The lowest link of a robot's leg: it straddles the knee servo and stands on a rubber foot. Six a year. Datum is the level knee axis.

On one side it bolts to the servo's horn: centre screw up to 3 mm on the axis, M2.5 thread 20 mm below it. On the other side it turns on a fixed 4.7 mm stud. The horn's face is 45.5 mm from the boss behind the stud, and the shin must run 1 mm clear of that boss. The foot is 18 mm across and 10 mm high, with one M3 screw, 23.25 mm from the horn's face. Its sole must be 45 mm below the axis.

The knee turns 50 degrees each way from upright. The thigh's lower edge runs 13 mm below the axis and rises outward at 19 degrees. Above the axis, parts of the hip come as close as 27 mm.

The floor pushes up with 9.5 N and along the knee axis with 8 N.

Two parallel cheeks, 46.5 mm apart inside, and a web for the foot make a U. One strip of ABS, 18 x 2.5 mm, is laser-cut with all its holes and bent hot twice, at 2.5 mm inside radius.

The web's underside is 35 mm below the axis, which with the 10 mm foot gives 45. At full outward turn the web's edge still clears the thigh by about 10 mm. The cheeks end 20 mm above the axis; their corners sweep 22 mm, inside the 27 allowed.

The sideways push is carried by the horn cheek alone, as the other slides on its stud. At the lower horn screw that is 8 N x 25 mm on (18 - 2.9) x 2.5² / 6 = 15.7 mm³, or 13 MPa. The upward push puts about 8 MPa on the web. ABS bears both.

The stud's hole is 5 mm, for free turning. The others are 3.4 and 2.9 mm clearance holes.

The model, in FreeCAD:

```python
"""Shin. A U of strip across the knee servo; its origin is on the knee axis, which is x."""

import FreeCAD as App
import Part
from FreeCAD import Vector

SHEET = 2.5
BEND_R = 2.5  # inside a hot bend
STRIP_W = 18
HORN_CLEAR = 2.9  # M2.5
M3_CLEAR = 3.4
SERVO_DOWN = 26
HORN_TOP = 15.5
HORN_REACH = 20  # from the axis to the horn's screw
PAD_H = 4
PIVOT_HOLE = 5
PIVOT_GAP = 1
SPAN = HORN_TOP + SERVO_DOWN + PAD_H + PIVOT_GAP  # between the cheeks
HORN_SIDE = -14.5  # inner face of the cheek that is bolted to the horn
PIVOT_SIDE = HORN_SIDE + SPAN
SHIN_L = 35  # knee axis to the underside of the web
SHIN_TOP = 20
FOOT_Y = HORN_SIDE + SPAN / 2


def round_bends(shape, inside, outside):
    for corners, radius in ((inside, BEND_R), (outside, BEND_R + SHEET)):
        edges = [e for e in shape.Edges
                 if any(e.CenterOfMass.distanceToPoint(Vector(x, 0, z)) < 0.01 for x, z in corners)]
        shape = shape.makeFillet(radius, edges)
    return shape


inside = [(HORN_SIDE, SHEET - SHIN_L), (PIVOT_SIDE, SHEET - SHIN_L)]
outside = [(HORN_SIDE - SHEET, -SHIN_L), (PIVOT_SIDE + SHEET, -SHIN_L)]
profile = [*outside, (PIVOT_SIDE + SHEET, SHIN_TOP), (PIVOT_SIDE, SHIN_TOP), inside[1], inside[0],
           (HORN_SIDE, SHIN_TOP), (HORN_SIDE - SHEET, SHIN_TOP)]
points = [Vector(x, -STRIP_W / 2, z) for x, z in profile]
shin = Part.Face(Part.makePolygon(points + points[:1])).extrude(Vector(0, STRIP_W, 0))
shin = round_bends(shin, inside, outside)

X = Vector(1, 0, 0)
holes = [
    Part.makeCylinder(M3_CLEAR / 2, SHEET, Vector(HORN_SIDE - SHEET, 0, 0), X),
    Part.makeCylinder(HORN_CLEAR / 2, SHEET, Vector(HORN_SIDE - SHEET, 0, -HORN_REACH), X),
    Part.makeCylinder(PIVOT_HOLE / 2, SHEET, Vector(PIVOT_SIDE, 0, 0), X),
    Part.makeCylinder(M3_CLEAR / 2, SHEET, Vector(FOOT_Y, 0, -SHIN_L)),
]

result = shin.cut(holes)
Part.show(result)
```
